- A robot's forearm roll must turn 170° each way and then stop on metal before 175°, to protect the wires inside. This part does the stopping.
- Datum: the gear's output face, z along the joint axis.
- Gear: pilot 16 mm across and 2 mm high; six M3 threads on a 25 mm circle from 30°; 3 mm dowel at (12.5, 0).
- On top of the part sits a hollow post, 40 mm outside, with a 16 mm pilot bore. The same screws and dowel reach it.
- Wires pass along the axis from an 8 mm tube.
- Fixed pin: 5 mm, hardened, at (0, 37), up to z 3. At zero the part points to -y.
- Fixed surroundings: screw heads up to z -1, bosses from radius 39.7, a ceiling at z 7.5.
- Torque at the stop: 19 N m.
- 50 a year.

The pin stands at radius 37, but the flank of a tapered finger pushes it askew, along a line 33.1 mm from the axis. The torque becomes 19 / 0.0331 = 574 N on the pin. The part that takes it can be a flat plate clamped between gear and post, so no screws of its own are needed. It is milled from 6061-T6, 4 mm thick, from both sides.

A 40 mm disc matches the post. From it a tapered finger runs toward -y, with a rounded end at about 38.5 mm, clear of the bosses. Its flank meets the pin at about 173° on either side. The highest bending stress lies near radius 29, where the finger is 9 mm wide and the push passes 5.8 mm from its middle: 574 × 5.8 / (4 × 9² / 6) = 62 MPa, under a quarter of yield. Wide blends lead it into the disc.

The plate must not cost the post its centring. A 2.4 mm deep recess takes the gear's pilot, and a 2 mm boss on the other face repeats that pilot for the post. The bore narrows to 12 mm there, which still passes the wires.

CAD program (CadQuery, mm):

```python
"""Stop plate. Bolted between the gear's output and the hollow post. Its finger meets the stop pin.
The gear's output face, the brief's z 0, lies at z -90 here."""

import cadquery as cq

LONG = 310
J4_FACE = 220
FIT = 0.03
LEAD = 0.4
SLIP = 0.05
POST_D = 40
J4_STOP_R = 37
FINGER_T = 4
OUT_PCD = 25
PILOT = 16
CLEARANCE = 3.4  # ISO 273

NECK_ROOT = J4_FACE - LONG
POST_FOOT = NECK_ROOT + FINGER_T

root = cq.Workplane("XY", origin=(0, 0, NECK_ROOT))
foot = cq.Workplane("XY", origin=(0, 0, POST_FOOT))

finger = (
    root.polyline([(-12, -8), (0, -J4_STOP_R - 4.5), (12, -8)]).close()
    .extrude(FINGER_T)
    .edges("<Y").fillet(1.5)
)

# The disc and the finger as one, the corners between them rounded
plate = (
    root.circle(POST_D / 2).extrude(FINGER_T)
    .union(finger)
    .edges("|Z")
    .edges(cq.selectors.BoxSelector((-9, -19, NECK_ROOT), (9, -17, POST_FOOT)))
    .fillet(10.5)
)

# Spigot for the post, with the hole for the wires
plate = (
    plate.union(foot.circle((PILOT - FIT) / 2).extrude(2))
    .cut(root.circle((PILOT - 4) / 2).extrude(FINGER_T + 2))
    .faces(">Z").edges().chamfer(LEAD)
)

# Pilot and clocking dowel, both with a lead at the gear's output face
plate = (
    plate.cut(root.circle(PILOT / 2).extrude(2.4))
    .cut(root.center(OUT_PCD / 2, 0).circle((3 + SLIP) / 2).extrude(FINGER_T))
    .faces("<Z").edges("%CIRCLE").filter(lambda e: e.IsClosed())
    .chamfer(LEAD)
)

# Six output bolts
bolts = root.polarArray(OUT_PCD / 2, 30, 360, 6).circle(CLEARANCE / 2).extrude(FINGER_T)

result = plate.cut(bolts)
```
